Each rotary valve of a horn has a removable bearing plate, 26 mm across, tapped lightly into the end of its casing. This part closes that end and keeps the plate seated, yet a repairer must be able to take it off by hand.

From the end of the casing as datum, the plate's face stands 0.3 mm proud, and a boss of 7 mm diameter rises 2.5 mm further in its middle. The casing has an outside thread M30 × 0.75, 6.5 mm long; air tubes start 9 mm down from the datum. The next valve is 41 mm away. Air pressure on the plate is a few newtons. It faces the player and gets oil, breath water and sweat. Three per horn, 1,800 a year.

Everything here is round and needs a fine thread, so the cap is turned from free-cutting brass bar.

Its floor must press on the bearing plate and never on the casing. The plate stands 0.3 mm proud, so a flat floor does it. The skirt is 5.5 mm deep, of which 5.2 mm is on the casing: the length of seven turns of thread, and still clear of the air tubes. But the casing's end comes within 0.3 mm of the floor, and a threading tool can't cut full thread that far: in a plain bore the casing would jam in the run-out before the floor met the plate. So the bore has a groove at the floor, 1.5 mm wide and 30.4 mm in diameter. That leaves 4 mm of thread, a good five turns, and 1.05 mm of wall outside the groove.

In the middle a recess of 8 mm diameter and 3 mm depth clears the boss by 0.5 mm all round. It would break through the 1.8 mm floor, so a dome of 11 mm diameter and 4.5 mm height covers it, with at least 1.4 mm of wall. The dome's edge is rounded at 4 mm, pleasant under the hand.

At 32.5 mm outside, the skirt keeps 1.25 mm of wall over the thread, and 8.5 mm remains between neighbouring caps for the fingers.

The part in FreeCAD (millimetres):

```python
"""Cap. Its floor, z = 0, bears on the bearing plate, 0.3 mm beyond the casing's end; z points away from the casing."""

import FreeCAD as App
import Part
from FreeCAD import Vector

CASING_D = 30
CAP_D = 32.5
CAP_SKIRT = 5.5
GROOVE_D, GROOVE_W = 30.4, 1.5
CAP_T = 1.8
CAP_FACE_D, CAP_STEP = 28, 0.5
DOME_D, DOME_H, DOME_ROOM_D, DOME_ROOM_L = 11, 4.5, 8, 3


def fillet_top(solid, radius):
    top_edge = max(solid.Edges, key=lambda e: e.BoundBox.ZMin)
    return solid.makeFillet(radius, [top_edge])


skirt = Part.makeCylinder(CAP_D / 2, CAP_SKIRT + CAP_T - CAP_STEP, Vector(0, 0, -CAP_SKIRT))
skirt = fillet_top(skirt, 1)
face = Part.makeCylinder(CAP_FACE_D / 2, CAP_STEP, Vector(0, 0, CAP_T - CAP_STEP))
dome = Part.makeCylinder(DOME_D / 2, DOME_H, Vector(0, 0, CAP_T))
dome = fillet_top(dome, 4)
cap = skirt.fuse(face).fuse(dome)

casing = Part.makeCylinder(CASING_D / 2, CAP_SKIRT, Vector(0, 0, -CAP_SKIRT))  # M30 x 0.75
groove = Part.makeCylinder(GROOVE_D / 2, GROOVE_W, Vector(0, 0, -GROOVE_W))  # the threading tool runs out here
dome_room = Part.makeCylinder(DOME_ROOM_D / 2, DOME_ROOM_L)

result = cap.cut(casing).cut(groove).cut(dome_room).removeSplitter()
Part.show(result)
```
